Clubs fly their own action cameras on our quadcopter, and each craft needs a light case that adapts the camera to the clip on deck. That makes 50 a year.

The camera is 60.4 mm wide, 42 high and 21.2 deep, with 1.2 mm chamfers on its upright edges. The lens and a button are in front, the battery door is behind, and a 12 mm shutter button sits on top, 17 mm right of centre and midway in depth. All must stay usable.

The clip's channel is 22.8 mm deep and 45.2 mm high, and the case enters it from the left. Over the roof lies a sprung arm, from 6 mm right to 1 mm left of centre, its left edge flared upward by 1.5 mm. The arm's barb, 1 mm deep, occupies 1.8 to 4.8 mm from the case's back. The case must stop where the barb engages. Expect 20 g knocks and 60 °C.

With the camera 42 mm high in a 45.2 mm channel, there is room only for thin walls. They are 1.2 mm of ABS, printed as two wide beads, with 0.2 mm of play on each side of the camera. The case is a tub, open to the front and printed on its back, so lens and front button stay free. A large opening in the back reaches the battery door, and a 14 mm hole in the roof the shutter.

The camera pushes in from the front. A 0.6 mm nub in each end wall snaps over its chamfered edge, and two ribs under the roof, 0.1 mm tight, press it onto the floor so that it can't rattle.

The roof has a window for the clip's barb, with 0.4 mm or more to spare all round. Beside it a rib stops the case against the arm. It is 3 mm high, twice the flare, so it still meets solid edge.

The model, in CadQuery:

```python
"""Camera case. A thin tub, open to the front, for a camera of 60.4 x 42 x 21.2."""

import cadquery as cq

CAMERA = (21.2, 60.4, 42)           # action camera of the Xiaomi Yi size
CASE_WALL, CASE_PLAY, CAMERA_EDGE = 1.2, 0.2, 1.2
NUB, NUB_L = 0.6, 10                # a nub in each end wall snaps over the camera's edge
RIB_Y, RIB_W, RIB_CRUSH = (-26.5, 26.5), 1.6, 0.1   # ribs in the roof press the camera onto the floor
CASE_D, CASE_W, CASE_H = CAMERA[0] + CASE_WALL, CAMERA[1] + 2 * (CASE_WALL + CASE_PLAY), CAMERA[2] + 2 * (CASE_WALL + CASE_PLAY)
BUTTON_Y, BUTTON_D = -17, 13        # the front button; the shutter above it is 1 mm smaller
CLIP_HALF = 6
CLIP_BAND = 7
CLIP_PLAY = 0.4
CLIP_LEAD = (2.5, 1.5)                          # length and depth of the chamfers that lead the case in
BARB_AT = 1.8
BARB_L = 3
FORWARD = (False, True, True)


part = (
    cq.Workplane("XY", origin=(0, 0, CASE_H / 2))
    .box(CASE_D, CASE_W, CASE_H, centered=FORWARD)
    .edges("|X")
    .fillet(1)
)
part = part.cut(
    cq.Workplane("XY", origin=(CASE_WALL, 0, CASE_H / 2))
    .box(CASE_D, CASE_W - 2 * CASE_WALL, CASE_H - 2 * CASE_WALL, centered=FORWARD)
)
part = part.cut(                    # over the camera's battery door
    cq.Workplane("XY", origin=(0, 0, CASE_H / 2))
    .box(CASE_WALL, CASE_W - 14, CASE_H - 14, centered=FORWARD)
    .edges("|X")
    .fillet(4)
)
part = part.cut(
    cq.Workplane("XY", origin=(CASE_WALL + CAMERA[0] / 2, BUTTON_Y, CASE_H))
    .circle(BUTTON_D / 2 + 0.5)
    .extrude(-CASE_WALL)
)

# nubs at the mouth keep the camera in, and crush ribs keep it still
wall, peak = CASE_W / 2 - CASE_WALL, CASE_D - CAMERA_EDGE + NUB - CASE_PLAY
for side in (1, -1):
    part = part.union(
        cq.Workplane("XY", origin=(0, 0, CASE_H / 2))
        .polyline([(peak - NUB, side * wall), (peak, side * (wall - NUB)), (CASE_D, side * wall)])
        .close()
        .extrude(NUB_L / 2, both=True)
    )
roof, crest = CASE_H - CASE_WALL, CASE_WALL + CAMERA[2] - RIB_CRUSH
for y in RIB_Y:
    part = part.union(
        cq.Workplane("XZ", origin=(0, y, 0))
        .polyline([(CASE_WALL, roof), (CASE_WALL, crest), (CASE_D - 5, crest), (CASE_D - 1, roof)])
        .close()
        .extrude(RIB_W / 2, both=True)
    )

# a window for the clip's barb, and a rib that stops the case against the clip's arm
part = part.cut(
    cq.Workplane("XY", origin=(BARB_AT + BARB_L / 2 + CLIP_PLAY / 2, CLIP_BAND / 2 - CLIP_HALF, CASE_H))
    .rect(BARB_L + 3 * CLIP_PLAY, CLIP_BAND + 2 * CLIP_PLAY)
    .extrude(-CASE_WALL)
)
part = part.union(
    cq.Workplane("XY", origin=(CASE_D / 2, CLIP_BAND - CLIP_HALF + CLIP_PLAY + 1, CASE_H))
    .rect(CASE_D, 2)
    .extrude(2 * CLIP_LEAD[1])
)

result = part
```
